This is the shell of a drone's slide-in battery, closed below by a floor that follows its outline; from the floor's top and the front end of the bay, the bay is 44 mm wide ahead of the finger ribs, with a ceiling at 32 mm over its first 4.3 mm and at 34 mm up to 8 mm. Inside are four cells, together 35 × 65 × 28.8 mm, from 3.2 mm back, and an upright board 37 mm wide, 31.4 mm high and 1.6 mm thick, from 71.2 mm back. Behind each flank a spring catch pushes out a barb of 5.6 × 2 mm (35.4 back, 23.6 up) and two finger ribs of 14 × 1.8 mm (54.6 and 59.4 back, 12.5 up), all sloping 46.7° down to the rear, and a rubber button for a 9 mm hole in a 1.05 mm wall sits 22.5 mm up in the tail; walls under 1 mm do not fill, and 2,000 are made yearly.

Lithium cells need a shell that does not feed a fire and leaves them room to swell. It is moulded in flame-retardant PC-ABS with 1.3 mm walls. Outside it is 43.6 mm wide (45 mm over raised pads round the finger ribs), 78.5 mm long and 33 mm high. The inner roof is 31.7 mm up, 2.9 mm above the cells.

The first 7.5 mm of the roof drops to 31.6 mm, which clears the low ceiling by 0.4 mm. The inner roof drops with it to 30.3 mm, so the front 5.8 mm of the cells have only 1.5 mm above them; cells bulge most in their middle and least at their ends.

Each flank has three sloping slots, 0.3 mm larger than the barb and ribs. Slots and side recesses cannot leave a mould that opens upward, so slides form both flanks and the tail. The shallow recesses are at most 0.3 mm deep, which keeps 1 mm of wall. The tail's is 0.25 mm and gives the button its 1.05 mm wall round the 9 mm hole.

Inside, a pair of ribs at each side, 1.75 mm apart, guides the board's top corners.

The part in CadQuery (millimetres):

```python
"""Battery case, in the drone's coordinates: x to the left from the middle, y to the rear, z up.
The bay's front end is at y = -17.7, and the floor's top at z = 50.5."""

import math
import cadquery as cq

SIDES = (1, -1)
CATCH_Y, CATCH_Z, RAIL_SLOPE = 17.7, 74.1, 46.7
PACK_X, PACK_FRONT, PACK_BACK, PACK_Z, PACK_TOP, PACK_NOSE_TOP, PACK_WALL = 21.8, -17.5, 61, 50.5, 83.5, 82.1, 1.3
PACK = [(PACK_X, PACK_FRONT, 3.2), (PACK_X, PACK_BACK, 4), (-PACK_X, PACK_BACK, 4), (-PACK_X, PACK_FRONT, 3.2)]
PACK_DRAFT = 0.6
CELL_L = 65
CELL_Y = -14.5
TAB_FREE = 3
PACK_BOARD_Y, PACK_BOARD_T = CELL_Y + CELL_L + TAB_FREE, 1.6
BUTTON_Z, BUTTON_D, TAIL_RECESS = 73, 9, 0.25
PACK_SEAM = [(24.3, 79.8, 0), (54, 79.8, 0.5), (56.6, 77.2, 0.5), (56.6, 51.5, 0), (56.1, 51.5, 0), (56.1, 77, 0.3), (53.8, 79.3, 0.3), (24.3, 79.3, 0),
             (24.3, 73.5, 0.4), (22.8, 73.5, 0.4), (16.8, 79.8, 0.2)]  # a groove round the flank, which ends in a pocket above and behind the barb's slot
CATCH_RIBS = [(41.7, 63), (36.9, 63)]


def outline(corners, inset=0, plane="XY", height=0):
    """A wire through corners (u, v, radius), drawn in by inset all round, at height over the plane."""
    points = [cq.Vector(u, v) for u, v, _ in corners]
    count = len(points)
    way = math.copysign(1, sum(a.cross(b).z for a, b in zip(points, points[1:] + points[:1])))
    ends = []
    for k, (_, _, radius) in enumerate(corners):
        come, go = (points[k] - points[k - 1]).normalized(), (points[(k + 1) % count] - points[k]).normalized()
        turn = math.atan2(come.cross(go).z, come.dot(go))
        left = cq.Vector(-come.y - go.y, come.x + go.x).normalized()
        tip = points[k] + left * (way * inset / math.cos(turn / 2))
        radius = radius and max(radius - inset * way * math.copysign(1, turn), 0.2)
        reach, rise = radius * abs(math.tan(turn / 2)), radius * (1 / math.cos(turn / 2) - 1)
        ends.append((tip - come * reach, tip + left * math.copysign(rise, turn), tip + go * reach))
    profile = cq.Workplane(plane).workplane(offset=height).moveTo(ends[0][0].x, ends[0][0].y)
    for (start, middle, end), following in zip(ends, ends[1:] + ends[:1]):
        if (end - start).Length > 1e-6:
            profile = profile.threePointArc((middle.x, middle.y), (end.x, end.y))
        profile = profile.lineTo(following[0].x, following[0].y)
    return profile.close().val()


def layers(corners, *levels, plane="XY"):
    """A ruled loft through the outline at each (height, inset)."""
    return cq.Solid.makeLoft([outline(corners, inset, plane, height) for height, inset in levels], True)


def oblong(u, v, width, height, radius=0, angle=0):
    c, s = math.cos(math.radians(angle)), math.sin(math.radians(angle))
    return [(u + (a * width * c - b * height * s) / 2, v + (a * width * s + b * height * c) / 2, radius) for a, b in ((1, -1), (1, 1), (-1, 1), (-1, -1))]


QUARTERS = [(a, b) for a in SIDES for b in SIDES]
PACK_SLOPE = math.tan(math.radians(PACK_DRAFT))


def pack_side(side):
    """The case's inner wall, with (y, z) as its coordinates on the left side and (-y, z) on the right."""
    normal = (side, 0, PACK_SLOPE)
    plane = cq.Plane((side * (PACK_X - PACK_WALL), 0, PACK_Z), (0, side, 0), normal)
    return cq.Plane(plane.origin - plane.yDir * PACK_Z, (0, side, 0), normal)


def handed(corners, side):
    return [(side * u, v, r) for u, v, r in corners]


def side_cutter(corners, side, start, depth):
    """A prism straight outwards along x, from start over the case's inner wall."""
    wire = outline(handed(corners, side), plane=pack_side(side), height=start)
    return cq.Solid.extrudeLinear(wire, [], cq.Vector(side * depth, 0, 0))


def catch_openings(play=0):
    """The two finger ribs, then the barb."""
    return [oblong(y, z, 14 + play, 1.8 + play, 0.5, -RAIL_SLOPE) for y, z in CATCH_RIBS] + [oblong(CATCH_Y, CATCH_Z, 5.6 + play, 2 + play, 0.3, -RAIL_SLOPE)]


def pack_body(wall=0):
    shoulder, bevel = PACK_TOP - 3 - 0.4 * wall, 3 - 0.6 * wall
    lean = wall + (shoulder - PACK_Z) * PACK_SLOPE
    body = cq.Workplane(obj=layers(PACK, (PACK_Z, wall), (shoulder, lean), (shoulder + bevel, lean + bevel)))
    nose = (
        cq.Workplane("XY", origin=(0, PACK_FRONT, PACK_NOSE_TOP - wall))
        .box(60, 2 * (7.5 + wall), 5, centered=(True, True, False))
    )
    return body.cut(nose)  # the nose passes under the bay's low ceiling


def pack_skin():
    skin = pack_body()
    for panel in ([(-16, 55, 2), (16, 55, 2), (16, 12, 1), (-16, 40, 1)], [(-16, 35, 1), (16, 7, 1), (16, -7.5, 2), (-16, -7.5, 2)]):
        skin = skin.cut(layers(panel, (PACK_TOP - 0.3, 0.3), (PACK_TOP, 0)))
    for s in SIDES:
        recess = handed([(21, 60.5, 2), (18, 57, 2), (-9.5, 57, 2), (-13.5, 61.5, 2), (-13.5, 75, 2), (6.5, 75, 2)], s)
        skin = skin.cut(layers(recess, (PACK_WALL - 0.3, 0.5), (PACK_WALL + 0.1, 0), plane=pack_side(s)))
        pad = handed([(52.6, 56, 1), (40.4, 56, 1), (26.8, 70.4, 1), (39, 70.4, 1.5)], s)
        skin = skin.union(layers(pad, (PACK_WALL - 0.2, 0), (PACK_WALL + 0.8, 0.5), plane=pack_side(s)))
        skin = skin.cut(side_cutter(PACK_SEAM, s, PACK_WALL - 0.25, 1))
    tail = cq.Plane((0, PACK_BACK, PACK_Z), (-1, 0, 0), (0, 1, PACK_SLOPE))
    return skin.cut(layers(oblong(0, 15.5, 32, 26, 2), (-TAIL_RECESS, 0.4), (0.1, 0), plane=tail))


def pack_room():
    """The case's inside, with a guide each side for the board's top corners."""
    room = pack_body(PACK_WALL)
    for s, way in QUARTERS:
        guide = oblong(s * 19.5, PACK_BOARD_Y + PACK_BOARD_T / 2 + way * (PACK_BOARD_T / 2 + 0.65), 5, 1.15)
        room = room.cut(layers(guide, (PACK_TOP, 0), (PACK_TOP - 9.5, 9.5 * PACK_SLOPE)))
    return room


case = pack_skin().cut(pack_room())
for s in SIDES:
    for opening in catch_openings(0.3):
        case = case.cut(side_cutter(opening, s, -0.5, 4))
button = cq.Workplane("XZ", origin=(0, PACK_BACK, BUTTON_Z)).circle(BUTTON_D / 2).extrude(2.5, both=True)
case = case.cut(button)

result = case
```
